- Closes a beam's end and carries belt pulley and motor. Datum: pulley axis at mid-belt; x away from the beam, y up, z toward the motor.
- Beam end at x -42.5: 80 wide, base at y -43; M5 threads at (y 23, z ±33.5) and (y -37.5, z ±19) for M5 x 90 screws; 4 mm dowels at (y -18.5, z ±20).
- Belt: 25 wide, backs at y ±29.8; its end is threaded through, along the beam's channel, whose floor lies at y -31.3. Pulley flanges 60 across.
- Bearing 37 x 7 at z -24.5 to -17.5; cover behind it, 55.7 x 3 rim, M4 on a 32 square.
- Bearing carrier: 72.96 x 8 disc seated at z 22.5, four M3 on a 67 circle, the first 25° from x.
- Motor face z 40: 73 pilot, 2 high, M6 on a 69.6 square.
- Two M4 stop buffers at (y 19, z ±19.5).
- M4 earth terminal, reached from the side away from the motor. It also earths the motor, through the M6 screws, and the beam, through serrated washers 0.6 thick under the M5 heads.
- Trays pass at y 43.
- Belt load 735 N toward the beam. 600 a year.

I mill it from 6061-T6 bar, because 600 a year does not repay a casting die. The block is 85 long, 80 wide and 85 high, so its top lies at y 42, 1 mm under the trays.

The bearing's 37 mm bore, the 62 mm pulley chamber and the 73 mm pilot all open toward the motor, so one holding can bore them in line. The chamber leaves 1 mm round the flanges. The 73 mm bore takes the carrier first and then the motor's pilot.

Both belt runs share one window, 28 mm wide and 36 mm at the bottom. Its lower sill is chamfered and runs flat into the chamber, so the belt's end does not catch when it is threaded.

The four long screws sit in open seats 6 mm deep, which keeps their heads inside the end face. The earth screw has a seat of the same kind, open to the far side and masked from the anodising, because the coating would insulate it. All threads are masked too, since the motor is earthed through its M6 screws.

CAD program (FreeCAD, mm):

```python
"""Drive block. The idler's block, with an earth point in its end face."""

import math
import FreeCAD as App
import Part
from FreeCAD import Vector

WIDTH, HEIGHT = 80, 86
BLOCK_L = 85
AXIS_Z = HEIGHT / 2
BLOCK_H = 85  # 1 under the tool face, so that a load may overhang the carriage
LEAD_IN = 0.5  # chamfer of bores, spigots and shaft ends
PITCH = {3: 0.5, 4: 0.7, 5: 0.8, 6: 1}
CLEAR = {3: 3.4, 4: 4.5, 5: 5.5, 6: 6.6}
POINT = math.tan(math.radians(20))  # a 140 degree drill's point, over its radius
CHANNEL_FLOOR, SILL_STEP = 11.7, 0.5  # the floor leads the belt's end from sill to sill of the blocks, which stand just above it
PORTS = [(side * y, z) for y, z in ((33.5, 66), (19, 5.5)) for side in (1, -1)]  # the long screws: across the beam from its middle, and up from its base
DOWEL_L = 12
DOWEL_Y = 20
DOWEL_Z = 24.5
DOWEL_TIGHT = 3.98
PILOT_D, MOTOR_HOLES = 73, 69.6  # NEMA 34 motor face
COVER_D = 56
COVER_T = 3
COVER_HOLES = 32
NOTCH_W, NOTCH_DEEP = 11, 6  # open seats of the long screws
WINDOW_W, WINDOW_TOP, WINDOW_R = 28, 36, 5.5
WINDOW_DEEP = 40
SILL_Y, SILL_W, SILL_LEAD = CHANNEL_FLOOR + SILL_STEP - AXIS_Z, 36, 1.5  # flat over the belt's width, chamfered, and running into the chamber without a step
CHAMBER_D, CHAMBER_FLOOR = 62, -17
CARRIER_Z = 22.5
CARRIER_CIRCLE = 67
CARRIER_TURN = 25
EARTH_EDGE = 7  # from the block's far side: the sleeve of an M4 ring terminal starts 7.8 from its eye, and hangs free
BUFFER_Y = 19.5
BUFFER_Z = 62
MOTOR_TAP, M4_TAP, CARRIER_TAP = (6, 11.5, 14), (4, 11.5, 14), (3, 8, 11)  # thread, its depth, drilled depth
HUB_BEARING = (25, 37, 7)


def square(a, b=None):
    """The four corners of a hole pattern."""
    return [(i * a / 2, j * (b or a) / 2) for i, j in ((1, 1), (-1, 1), (-1, -1), (1, -1))]


def polar(r, angle):
    return r * math.cos(math.radians(angle)), r * math.sin(math.radians(angle))


CARRIER_HOLES = [polar(CARRIER_CIRCLE / 2, CARRIER_TURN + 90 * k) for k in range(4)]


def turned(profile):
    """A round body about z, from the corners (diameter, z) of its half section."""
    points = [Vector(d / 2, 0, z) for d, z in profile]
    face = Part.Face(Part.makePolygon(points + points[:1]))
    return face.revolve(Vector(0, 0, 0), Vector(0, 0, 1), 360)


def drilled(d, deep):
    """A blind hole down from z = 0, with the drill's point."""
    return turned([(0, 0), (0, -deep - POINT * d / 2), (d, -deep), (d, 0)])


def tapped(d, deep, drill_deep):
    """A blind tapped hole down from z = 0."""
    core = d - PITCH[d]
    return turned([(0, 0), (0, -drill_deep - POINT * core / 2), (core, -drill_deep), (core, -deep), (d, -deep), (d, 0)])


def facing(origin, normal):
    return App.Placement(Vector(*origin), App.Rotation(Vector(0, 0, 1), Vector(*normal)))


def slot(x, start, end, r):
    """The outline of a slot between two centres (y, z), in the plane at x."""
    a, b = Vector(x, *start), Vector(x, *end)
    along = (b - a).normalize() * r
    across = Vector(1, 0, 0).cross(along)
    return Part.Wire([
        Part.LineSegment(a - across, b - across).toShape(),
        Part.Arc(b - across, b + along, b + across).toShape(),
        Part.LineSegment(b + across, a + across).toShape(),
        Part.Arc(a + across, a - along, a - across).toShape(),
    ])


BLOCK_PORTS = [(z - AXIS_Z, y) for y, z in PORTS]  # y, z on the block's end faces
BLOCK_DOWELS = [(DOWEL_Z - AXIS_Z, z) for z in (DOWEL_Y, -DOWEL_Y)]
BLOCK_BUFFERS = [(BUFFER_Z - AXIS_Z, z) for z in (BUFFER_Y, -BUFFER_Y)]
NOTCH_WAYS = [90, -90, 180, 180]  # the upper seats open to the sides, the lower ones downward
EARTH_AT, EARTH_WAY = (0, EARTH_EDGE - WIDTH / 2), NOTCH_WAYS[1]  # level with the pulley, open to the far side


def notches(places, ways):
    """Open seats in a block's end face."""
    seats = []
    for (y, z), way in zip(places, ways):
        dy, dz = polar(NOTCH_W, way)
        outline = slot(BLOCK_L / 2, (y, z), (y + dy, z + dz), NOTCH_W / 2)
        seats.append(Part.Face(outline).extrude(Vector(-NOTCH_DEEP, 0, 0)))
    return seats


def make_idler_block():
    face, seat_d = WIDTH / 2, HUB_BEARING[1]
    block = Part.makeBox(BLOCK_L, BLOCK_H, WIDTH, Vector(-BLOCK_L / 2, -AXIS_Z, -face))
    block = block.cut(turned([(0, -face), (COVER_D, -face), (COVER_D, COVER_T - face), (seat_d + 2 * LEAD_IN, COVER_T - face), (seat_d, COVER_T + LEAD_IN - face),
                              (seat_d, CHAMBER_FLOOR - LEAD_IN), (seat_d + 2 * LEAD_IN, CHAMBER_FLOOR), (CHAMBER_D, CHAMBER_FLOOR), (CHAMBER_D, CARRIER_Z), (PILOT_D, CARRIER_Z),
                              (PILOT_D, face - LEAD_IN), (PILOT_D + 2 * LEAD_IN, face), (0, face)]))
    inner = -BLOCK_L / 2

    # both runs of the belt pass this window
    sill_mid = SILL_Y + WINDOW_R
    sill_end = SILL_W / 2 - WINDOW_R
    window = Part.makeBox(WINDOW_DEEP, WINDOW_TOP - sill_mid, WINDOW_W, Vector(inner, sill_mid, -WINDOW_W / 2))
    corners = [e for e in window.Edges
               if abs(e.Length - WINDOW_DEEP) < 1e-6 and e.CenterOfMass.y > WINDOW_TOP - 1e-6]
    window = window.makeFillet(WINDOW_R, corners)
    sill = slot(inner, (sill_mid, -sill_end), (sill_mid, sill_end), WINDOW_R)
    window = window.fuse(Part.Face(sill).extrude(Vector(WINDOW_DEEP, 0, 0)))
    block = block.cut(window)

    # lead-in for the belt's end
    lead = Part.makeLoft([
        slot(inner, (sill_mid, -sill_end), (sill_mid, sill_end), WINDOW_R + SILL_LEAD),
        slot(inner + SILL_LEAD, (sill_mid, -sill_end), (sill_mid, sill_end), WINDOW_R),
    ], True, True)
    block = block.cut(lead)

    for y, z in BLOCK_PORTS:
        block = block.cut(Part.makeCylinder(CLEAR[5] / 2, BLOCK_L, Vector(inner, y, z), Vector(1, 0, 0)))
    for seat in notches(BLOCK_PORTS, NOTCH_WAYS):
        block = block.cut(seat)
    for hole, places in ((tapped(*MOTOR_TAP), [facing((x, y, face), (0, 0, 1)) for x, y in square(MOTOR_HOLES)]),
                         (tapped(*CARRIER_TAP), [facing((x, y, CARRIER_Z), (0, 0, 1)) for x, y in CARRIER_HOLES]),
                         (tapped(*M4_TAP), [facing((x, y, COVER_T - face), (0, 0, -1)) for x, y in square(COVER_HOLES)]),
                         (tapped(*M4_TAP), [facing((-BLOCK_L / 2, y, z), (-1, 0, 0)) for y, z in BLOCK_BUFFERS]),
                         (drilled(DOWEL_TIGHT, DOWEL_L / 2), [facing((-BLOCK_L / 2, y, z), (-1, 0, 0)) for y, z in BLOCK_DOWELS])):
        for place in places:
            block = block.cut(hole.transformed(place.toMatrix()))
    return block.removeSplitter()


block = make_idler_block()
for seat in notches([EARTH_AT], [EARTH_WAY]):
    block = block.cut(seat)
earth = facing((BLOCK_L / 2 - NOTCH_DEEP, *EARTH_AT), (1, 0, 0))
block = block.cut(tapped(*M4_TAP).transformed(earth.toMatrix()))

result = block.removeSplitter()
Part.show(result)
```
